A camera looks out through the chest of a small teaching robot. The hole in the white cover looks unfinished, and a 0.3 mm vertical joint between two cover pieces runs through it. A trim piece should frame the lens and hide the joint there.

Requirements, with heights from the table and y forward of the robot's centre:

- Lens: 19 mm across, centred at height 317, its front at y = 57.5. The hole round it is 19.6 mm. The view must stay free.
- Cover: |x/a|^n + |y/b|^n = 1, smooth through heights 293, 316 and 335, where a = 60, 62, 55; b = 55, 55, 50; n = 2.5, 2.5, 2.4.
- Other trim lies below height 292 and above 339.
- Colour: orange. Indoor use, no load. One a year.

The cover curves both ways under the lens, so a flat washer would touch it only in places. I print the ring in orange PLA with a back that follows the cover, 0.15 mm off it for glue.

It is 34 mm across, which leaves it clear of the trim above and below, and it bridges the joint between the cover pieces. The bore is 19.6 mm, the same as the hole behind it, and clears the lens by 0.3 mm all round.

At 1.2 mm thick, the ring's front lies at about y = 56.4, roughly 1.1 mm behind the lens's front, so it doesn't enter the view. It is printed with the outer face up; supports touch only the hidden back.

The model, in CadQuery:

```python
"""Lens ring, where it sits on the robot: z is the height from the table, and forward is -y, so the brief's y changes sign here."""

import math
import cadquery as cq

Z = cq.Vector(0, 0, 1)
TRIM, GLUE = 1.2, 0.15
FIT = 0.3
CHEST = ((250, 35, 50, 36, 2.8), (263, 44, 52, 38, 2.7), (274, 52, 53, 40, 2.6), (293, 60, 55, 42, 2.5), (316, 62, 55, 43, 2.5), (335, 55, 50, 41, 2.4), (346, 46, 43, 38, 2.3), (352, 39, 37, 36, 2.2))
LENS_Z, LENS_D, LENS_RING = 317, 19, 34


def blend(rows, z):
    """The row at height z, on curves that pass through the given rows and never overshoot them."""
    rates = [[(v - u) / (b[0] - a[0]) for u, v in zip(a, b)] for a, b in zip(rows, rows[1:])]
    slopes = [rates[0], *([2 * p * q / (p + q) if p * q > 0 else 0 for p, q in zip(a, b)] for a, b in zip(rates, rates[1:])), rates[-1]]
    if not rows[0][0] < z < rows[-1][0]:
        k = 0 if z <= rows[0][0] else -1
        return [v + p * (z - rows[k][0]) for v, p in zip(rows[k], slopes[k])]
    k = sum(r[0] <= z for r in rows) - 1
    h = rows[k + 1][0] - rows[k][0]
    t = (z - rows[k][0]) / h
    return [(1 + 2 * t) * (1 - t) ** 2 * a + t * (1 - t) ** 2 * h * p + t * t * (3 - 2 * t) * b + t * t * (t - 1) * h * q for a, b, p, q in zip(rows[k], rows[k + 1], slopes[k], slopes[k + 1])]


def skin_point(rows, z, turn):
    """The point of a body at height z, turn radians round from the middle of its back."""
    _, half, front, back, n = blend(rows, z)
    u, v = -math.sin(turn), math.cos(turn)
    size = (abs(u) ** n + abs(v) ** n) ** (1 / n)
    return cq.Vector(half * u / size, (back if v > 0 else front) * v / size, z)


def skin(rows, grow=0.0, low=0.0, high=0.0):
    """The smooth solid through rows, grown square to its surface, its ends moved by low and high."""
    z0, z1, around, levels = rows[0][0] + low, rows[-1][0] + high, 56, 26
    fine = [z0 + (z1 - z0) * k / 200 for k in range(201)]
    sizes = [blend(rows, z)[:3] for z in fine]
    run = [0]
    for a, b in zip(sizes, sizes[1:]):
        run.append(run[-1] + math.dist(a, b))
    wires = []
    for level in range(levels + 1):
        if 0 < level < levels:
            z = fine[sum(r <= run[-1] * level / levels for r in run)]
        else:
            z = z1 if level else z0
        points = []
        for turn in (2 * math.pi * k / around for k in range(around)):
            along = skin_point(rows, z, turn + 0.01) - skin_point(rows, z, turn - 0.01)
            out = along.cross(Z).normalized()
            lean = (skin_point(rows, z + 0.5, turn) - skin_point(rows, z - 0.5, turn)).dot(out)
            points.append(skin_point(rows, z, turn) + out * (grow * math.hypot(1, lean)))
        edge = cq.Edge.makeSpline(points, periodic=True, parameters=list(range(around + 1)))
        wires.append(cq.Wire.assembleEdges([edge]))
    return cq.Solid.makeLoft(wires)


def lay_on(body, rows, gap=GLUE):
    """Trims body to a layer that lies on the skin through rows."""
    return body.intersect(skin(rows, gap + TRIM, -1, 1)).cut(skin(rows, gap, -2, 2))


ring = (
    cq.Workplane("XZ", origin=(0, -30, LENS_Z))
    .circle(LENS_RING / 2)
    .circle(LENS_D / 2 + FIT)
    .extrude(40)
)

result = lay_on(ring, CHEST)
```
